Scrap from the notching station, pieces up to 50 × 90 × 8 mm, falls between two upright frame plates and has to leave at the frame's right edge. Please design what guides it out.

Take x from the machine's middle and z from the frame's top edge. The plates' inner faces are 52 apart; the rear plate is 31.75 thick, can be drilled, and is reached from behind. The frame's right edge is at x 329. Scrap drops through an opening 54 wide that ends at x 312. On the left the slide's edge comes out to x 194. Below lies a guide block, x 207 to 263, with its top at z −23. Fitters must get at this block now and then, so your part has to come off without dismantling the frame. We need 200 a year.

The scrap must slide by its own weight, so the floor slopes at 30°. Its tangent, 0.58, is well above the usual friction of steel on steel. The floor is 148 long and runs from x 200, clear of the slide, to x 328, just inside the frame's edge.

S235 plate, 6.35 thick, is laser cut and bent once. The flange hangs 34 down against the rear plate and has two M6 threads, so screws from behind hold it and release it.

The flange covers only the last 53 of the length. Any further up it would strike the guide block; as it is, its lower corner passes 2 mm beside it. There the floor is 51 wide, nearly the whole gap. Above the flange it is 50 wide, with 1 to spare on each side. A laser-cut slit 3 wide and 16 deep parts it from the bend, so that it stays flat when the flange is bent. With the bend zone simply cut away, only 35.6 would be left there, beside a slot 15 wide. A full-size piece lying flat would span that slot, but a strip less than 28 wide, cut at the rear side, could tip through it and stay on the guide block.

The part in FreeCAD (millimetres):

```python
"""Notch chute, drawn level: x runs down the floor from its upper end, y = 0 is the middle between the plates
with +y to the rear, and z = 0 is the floor's top face. In the machine it is tilted by 30 degrees, and this origin
lies at x 200, 26 above the frame's top edge, in the opening that the scrap drops through."""

import FreeCAD as App
import Part
from FreeCAD import Vector

T6 = 6.35
INNER = 26  # half the gap between the plates
NOTCH_CHUTE = (1, 148)
CHUTE_BEND = 9
CHUTE_FLANGE = (95, 148)
CHUTE_SLIT = (3, 16)  # wide, deep: it parts the floor above the flange from the bend
CHUTE_SCREWS = [(108, -23), (136, -23)]
CHUTE_SECTION = [(INNER, -34), (INNER, 0), (1 - INNER, 0)]
FRONT = Vector(0, -1, 0)


def bent(points, thickness, radius):
    """Section of a bent sheet: one face runs through the points, the metal lies to their left.
    The points (y, z) make one square turn to the left."""
    start, corner, end = [Vector(0, y, z) for y, z in points]
    before = (corner - start).normalize()
    after = (end - corner).normalize()
    centre = corner + (after - before) * (radius + thickness)

    def bend(r):
        middle = (before - after).normalize()
        return [centre - after * r, centre + middle * r, centre + before * r]

    near = bend(radius + thickness)
    far = bend(radius)
    far_start = start + after * thickness
    far_end = end - before * thickness
    edges = [
        Part.makeLine(start, near[0]),
        Part.Arc(*near).toShape(),
        Part.makeLine(near[2], end),
        Part.makeLine(end, far_end),
        Part.makeLine(far_end, far[2]),
        Part.Arc(*reversed(far)).toShape(),
        Part.makeLine(far[0], far_start),
        Part.makeLine(far_start, start),
    ]
    return Part.Face(Part.Wire(edges))


def drill(shape, mouths, way, diameter, depth):
    return shape.cut([Part.makeCylinder(diameter / 2, depth, mouth, way) for mouth in mouths])


def chute(side, length):
    """A strip between the frame plates. Its flange is screwed to the rear one, so that it comes off to bare the guide block under it."""
    y0 = CHUTE_SECTION[-1][0]
    slit, depth = CHUTE_SLIT
    y1 = -y0 - depth  # the slit ends here, just past the bend
    strip = Part.makeBox(length, y1 - y0, T6, Vector(min(0, side * length), y0, -T6))
    above = CHUTE_FLANGE[0] - slit  # down to the slit the floor fills the gap, so that narrow scrap can't tip off it
    strip = strip.fuse(Part.makeBox(above, -2 * y0, T6, Vector(min(0, side * above), y0, -T6)))

    x0, x1 = sorted(side * x for x in CHUTE_FLANGE)
    section = bent(CHUTE_SECTION, T6, CHUTE_BEND).translated(Vector(x0, 0, 0))
    strip = strip.fuse(section.extrude(Vector(x1 - x0, 0, 0))).removeSplitter()

    return drill(strip, [Vector(side * x, INNER, z) for x, z in CHUTE_SCREWS], FRONT, 6, T6)


result = chute(*NOTCH_CHUTE)
Part.show(result)
```
